We need the left wall of a mobile robot's chassis, 100 a year. It carries two wheel drives and helps to hold up the deck.

Datum: x from the middle of the base, z from the floor.

- The folded steel floor and end walls have outer faces at z = 68 and x = ±318, with an outer bend radius of 6 mm.
- A tray floor lies on top at z = 325 and ends at x = ±358. A bulkhead stands on it at each end, at x = ±356.5, and can press down with 800 N on this wall's side.
- Drives sit at x = ±220, z = 127. Each has a 55.7 mm spigot and M8 screws on a 120 mm circle at 0, 45, 135, 180, 225 and 315 degrees from x. The screws thread into a steel backing plate welded on inside, 150 mm long, 106 mm high and 8 mm thick.
- One wheel can bring up to 1,350 N, 135 mm outboard.
- Inside, a 3 mm steel portal beside each axle, at x = ±125, is welded to this wall from the folded floor up to z = 255, and ties it to the opposite wall.

Scanners look out below z = 280 beyond x = ±318. Edges there are exposed to hands.

The wall has to hold the drives and also catch a load that lands 38 mm beyond the tub. One flat plate of 3 mm S235 does both, with the backing plates and portals behind it: it is laser-cut, then welded in.

Alone it would not bear a wheel's leverage: 1,350 x 135 = 182,000 N mm, bent across the 150 mm length of a backing plate, gives 182,000 / (150 x 3² / 6) = 810 MPa. The backing plate passes it to the folded floor, the end wall and the portal, which all lie within 20 mm of its edges. It tips about the floor and leans on the 20 mm strips of bare wall at its two ends, at mid-height with 182,000 / 53 = 3,430 N, or 1,720 N a strip. Spread evenly, and with the strip taken as hinged at the portal or end wall, that gives 1,720 x 20 / (106 x 3² / 6) = 216 MPa, just below the 235 MPa yield.

Its ends run out under the tray as knees, 40 mm long, 36 mm deep at the tub and 8 mm at the tip. With 800 N on the tip, the worst section is about 13 mm in from the load, where the knee is 18 mm deep: 800 x 13 / (3 x 18² / 6) = 64 MPa, far below the 235 MPa yield. The knee's lowest point is z = 286, where the 6 mm fillet at its root meets the end wall, clear of the scanners' view.

The lower corners have a 6 mm radius to follow the folded floor. The drive bores are 56 mm, a close fit on the spigots, with six 9 mm holes round each. As the knees stand free, the outline is broken by 0.3 mm on both faces.

CAD program (FreeCAD, mm):

```python
"""Tub left side."""

import math
import FreeCAD as App
import Part
from FreeCAD import Vector

WHEEL_RADIUS, WHEELBASE = 127, 440
DRIVE_CIRCLE = 60
DRIVE_SPIGOT = 28
BODY_X, BODY_BOTTOM = 360, 325  # half length, height
PLATE = 3
PANEL = 2
EDGE_BREAK = 0.3  # on the cut edges of the outer sheets
TRAY_X = BODY_X - PANEL
TUB_X, TUB_Y, TUB_BOTTOM = 318, 140, 68
KNEE_DEPTH, KNEE_TIP = 36, 8  # of the tub's sides under the tray's overhang, at the tub and at the tray's end
CLEARANCE = {3: 3.4, 4: 4.5, 5: 5.5, 6: 6.6, 8: 9}
SIDES = (-1, 1)


def drill(shape, places, diameter):
    """Holes through the sheet, along y, at (x, z)."""
    holes = [Part.makeCylinder(diameter / 2, PLATE + 2, Vector(x, TUB_Y - PLATE - 1, z), Vector(0, 1, 0)) for x, z in places]
    return shape.cut(holes)


axles = [(sx * WHEELBASE / 2, WHEEL_RADIUS) for sx in SIDES]

# (x, z, corner radius)
half = [(TUB_X, TUB_BOTTOM, 2 * PLATE), (TUB_X, BODY_BOTTOM - KNEE_DEPTH, 2 * PLATE), (TRAY_X, BODY_BOTTOM - KNEE_TIP, PLATE), (TRAY_X, BODY_BOTTOM, 0)]
outline = half + [(-x, z, radius) for x, z, radius in half[::-1]]
points = [Vector(x, TUB_Y - PLATE, z) for x, z, radius in outline]
side = Part.Face(Part.makePolygon(points + points[:1])).extrude(Vector(0, PLATE, 0))

for size in (2 * PLATE, PLATE):
    corners = [Vector(x, TUB_Y - PLATE / 2, z) for x, z, radius in outline if radius == size]
    side = side.makeFillet(size, [e for e in side.Edges if any(e.CenterOfMass.distanceToPoint(c) < 0.01 for c in corners)])

side = drill(side, axles, 2 * DRIVE_SPIGOT)

# both faces, as the knees stand free
rims = [e for e in side.Edges if abs(abs(e.CenterOfMass.y - (TUB_Y - PLATE / 2)) - PLATE / 2) < 0.01]
side = side.makeChamfer(EDGE_BREAK, rims)

# Small holes lie under heads and flanges, and stay square.
drive_holes = [(x + DRIVE_CIRCLE * math.cos(math.radians(angle)), z + DRIVE_CIRCLE * math.sin(math.radians(angle)))
               for x, z in axles for angle in (0, 45, 135, 180, 225, 315)]
side = drill(side, drive_holes, CLEARANCE[8])

result = side
Part.show(result)
```
